- Double-acting piston for a lift cylinder, fixed on top of a standing rod while the barrel moves.
- Bore: 50 H8, but honed out to 50.05 mm, within H9, over the 110 mm next to the gland. Between the gland's end and the cap's face there is 1,570 mm, and at least 1,520 of it must remain as stroke.
- Rod: 35 mm in diameter, with its end ground square, a chamfer 0.5 mm wide and 1 mm long, and an M16 thread.
- An M16 socket-head screw, head 24 mm in diameter and 16 high, on a 1.5 mm sealing washer. The cap's face can meet the piston, so the screw mustn't stand out.
- Seal: 50 × 39 × 4.2 mm. Two guide rings: 50 × 47 × 5.6 mm.
- Pressure: up to 210 bar, above or below.
- Mineral oil; 120 a year.

At 210 bar the oil presses the piston onto the rod with 41 kN, so the seat matters most. The piston has an 8 mm deep socket, 35.05 mm in diameter, that centres it on the rod and rests on the ground end face. About 670 mm² carries the load, at 62 MPa, which C45 takes without hardening. The screw only holds against pressure from below. That oil also creeps through the socket's play and under the seat as far as the washer, so it can lift the piston on the whole bore less the screw's 16 mm, with at most 37 kN. A screw of class 8.8, tightened to 60 kN, keeps the seat shut. With the screw's pull added, the seat bears about 150 MPa, half of what unhardened C45 yields at.

The body is 40 mm long, which leaves 1,530 mm of stroke. A 26 mm pocket, 19 deep, sinks washer and screw head 1.5 mm below the top. Between pocket and socket 13 mm of steel remains.

The seal sits in the middle with a guide ring 11 mm to each side, so the 49.6 mm body stays off the bore.

It is turned from bar. Outside, grooves and socket are cut in one chucking, because the grooves must run true to the socket within 0.04 mm.

The model, in build123d:

```python
"""Piston."""

from build123d import *

STROKE = 1530
HEIGHT = 3300
SIDES = (1, -1)  # above and below the seal
CLEAR = {3: 3.4, 4: 4.5, 5: 5.5, 6: 6.6, 8: 9, 12: 13.5, 16: 17.5, 20: 22}  # ISO 273 medium
BORE = 50
ROD_D = 35
GLAND_Z = 1610
GLAND_L = 80
PISTON_FIT = 0.05
CAP_L = 30
CAP_SPIGOT = 10
PISTON_Z = GLAND_Z + GLAND_L
PISTON_L = HEIGHT - CAP_L - CAP_SPIGOT - STROKE - PISTON_Z
PISTON_D, PISTON_SOCKET, PISTON_POCKET = 49.6, 8, (26, 19)
PISTON_SEAL_GROOVE, GUIDE_GROOVE, GUIDE_AT = (39, 4.2), (47, 5.6), 11


def outline(*corners):
    """A plate's outline through (x, y) or (x, y, corner radius)."""
    with BuildSketch() as sketch:
        with BuildLine():
            Polyline([c[:2] for c in corners], close=True)
        make_face()
        for x, y, radius in (c for c in corners if len(c) == 3):
            fillet(sketch.vertices().sort_by_distance((x, y, 0))[0], radius)
    face = sketch.face()
    return face if face.normal_at().Z > 0 else -face


def half_section(*corners):
    """The half section of a turned piece through (diameter, height)."""
    return Plane.XZ * outline(*[(d / 2, z) for d, z in corners])


def ring(outer, inner):
    with BuildSketch() as sketch:
        Circle(outer / 2)
        Circle(inner / 2, mode=Mode.SUBTRACT)
    return sketch.sketch


PISTON_GROOVES = [(PISTON_L / 2, *PISTON_SEAL_GROOVE), *[(PISTON_L / 2 + s * GUIDE_AT, *GUIDE_GROOVE) for s in SIDES]]

socket, (pocket, deep) = ROD_D + PISTON_FIT, PISTON_POCKET
with BuildPart() as piston:
    revolve(half_section((socket + 1, 0), (PISTON_D - 2, 0), (PISTON_D, 1), (PISTON_D, PISTON_L - 1), (PISTON_D - 2, PISTON_L),
                         (pocket, PISTON_L), (pocket, PISTON_L - deep),
                         (CLEAR[16], PISTON_L - deep), (CLEAR[16], PISTON_SOCKET), (socket, PISTON_SOCKET), (socket, 0.5)))
    for z, d, width in PISTON_GROOVES:
        extrude(Plane.XY.offset(z - width / 2) * ring(BORE, d), width, mode=Mode.SUBTRACT)

result = piston.part
```
